- The glossy cockpit on top of a toy spacecraft; it covers the opening in the deck.
- Datum: centre of the opening, on the ledge that carries the piece; z up, x to the nose.
- Opening: an oval with half axes of 14.65 and 9.95 mm. The ledge is 1.3 mm wide, and a ring round it stands 1 mm above it.
- The ledge has three gaps, 4.6 mm wide, at (14.5, 0) and (-6.1, ±8.9). Below each gap the wall of the opening ends in a sharp lower edge at z -7.
- Free depth for anything that passes through the gaps: 10 mm.
- It goes in by hand from above, once, without tools or glue.
- As the highest point it may land first when a 75 g craft falls 1 m.
- Needed: 100,000 a year.

Gloss and a lasting snap both point to ABS, moulded in a polished cavity. The piece is a domed cap 29 x 19.6 mm and 6.1 mm high, with a wall of about 1.1 mm. It leaves 0.15 mm of play round the opening. Two fine grooves, 0.45 mm wide and 0.22 mm deep, run from nose to tail as decoration.

Three tabs, 4 mm wide and about 0.95 mm thick, pass through the gaps. Their barbs stand out 0.6 mm, so after the play they bend 0.45 mm on the way in. With 7.2 mm from root to hook, the root strain of a flat tab would be 1.5 x 0.95 x 0.45 / 7.2² = 1.2 %. The tabs follow the oval, though, and the nose tab is bowed most, by 0.3 mm over its width. Its outer face lies 0.58 mm from the neutral axis and its inner corners 0.71 mm, so it sees 3 x 0.58 x 0.45 / 7.2² = 1.5 % in tension and 3 x 0.71 x 0.45 / 7.2² = 1.8 % in compression. ABS yields at 2 to 3 %, so it stands this for a single assembly, with little to spare. The hooks sit 0.2 mm below the catch edges, so they are sure to spring out. A tapered tip leads each one in.

The fall on to the dome is still to be tested.

The part in build123d (millimetres):

```python
"""Canopy. Heights count from the floor under the craft: the ledge, z 0 in the brief, is at z 31.4 here."""

import math
from build123d import *

ABS_WALL = 0.95
PLAY = 0.2
UP = (Align.CENTER, Align.CENTER, Align.MIN)
CANOPY_RING = [(16.8, 11.5, 31), (16.4, 11.1, 32.4)]
CANOPY_A, CANOPY_B, CANOPY_SEAT, CANOPY_TOP, CANOPY_WALL, GROOVE_Y = 14.5, 9.8, 31.4, 37.5, 1.15, 3
TAB_ANGLES = (0, 115, 245)
TAB_WIDTH = 4
CATCH_Z = 24.4
BARB = 0.6


def polar(radius, angle):
    return radius * math.cos(math.radians(angle)), radius * math.sin(math.radians(angle))


def oval(rows, less=0, mode=Mode.ADD):
    """An elliptical body through rows of half length, half width and height."""
    sections = []
    for a, b, z in rows:
        with BuildSketch(Plane.XY.offset(z)) as section:
            Ellipse(a - less, b - less)
        sections.append(section.sketch)
    loft(sections, ruled=True, mode=mode)


def tab_windows(width):
    """Three upright slabs, one through each tab of the canopy."""
    with BuildPart() as slabs:
        for angle in TAB_ANGLES:
            x, y = polar(1, angle)
            with Locations(Location((CANOPY_A * x, CANOPY_B * y, CATCH_Z - 3), math.degrees(math.atan2(y / CANOPY_B, x / CANOPY_A)))):
                Box(5, width, CANOPY_SEAT - CATCH_Z + 4, align=UP)
    return slabs.part


def canopy_egg(less):
    """The ellipsoid of which the canopy is the cap."""
    high, half = CANOPY_TOP - CANOPY_RING[1][2], CANOPY_B - 0.1
    radius = (half**2 + high**2) / (2 * high)
    with BuildPart() as egg:
        with BuildSketch(Plane.XY.offset(CANOPY_TOP - radius)):
            Ellipse(radius * CANOPY_A / CANOPY_B - less, radius - less)
            split(bisect_by=Plane.XZ)
        revolve(axis=Axis((0, 0, CANOPY_TOP - radius), (1, 0, 0)))
    return egg.part


outline, hook, tip = (CANOPY_A, CANOPY_B), CATCH_Z - PLAY, CATCH_Z - 1.9
with BuildPart() as canopy:
    add(canopy_egg(0))
    # Two fine grooves from nose to tail
    with BuildPart(mode=Mode.SUBTRACT):
        with Locations((0, GROOVE_Y, CANOPY_SEAT + 1.2), (0, -GROOVE_Y, CANOPY_SEAT + 1.2)):
            Box(3 * CANOPY_A, 0.45, 10, align=UP)
        add(canopy_egg(0.22), mode=Mode.SUBTRACT)
    split(bisect_by=Plane.XY.offset(CANOPY_SEAT))
    oval([(*outline, tip), (*outline, CANOPY_TOP + 1)], mode=Mode.INTERSECT)
    with BuildPart(mode=Mode.SUBTRACT):
        add(canopy_egg(CANOPY_WALL))
        oval([(*outline, tip), (*outline, CANOPY_TOP + 1)], 1.1, Mode.INTERSECT)
    # Three tabs with barbs
    with BuildPart():
        oval([(CANOPY_A - 0.1, CANOPY_B - 0.1, tip), (CANOPY_A + BARB, CANOPY_B + BARB, hook - 0.4), (CANOPY_A + BARB, CANOPY_B + BARB, hook)])
        oval([(CANOPY_A + 0.07, CANOPY_B + 0.07, hook), (CANOPY_A - 0.01, CANOPY_B - 0.01, CANOPY_SEAT + 0.1)])
        oval([(CANOPY_A + 0.15, CANOPY_B + 0.15, tip), (*outline, CANOPY_SEAT + 0.1)], ABS_WALL, Mode.SUBTRACT)
        add(tab_windows(TAB_WIDTH), mode=Mode.INTERSECT)

result = canopy.part
```
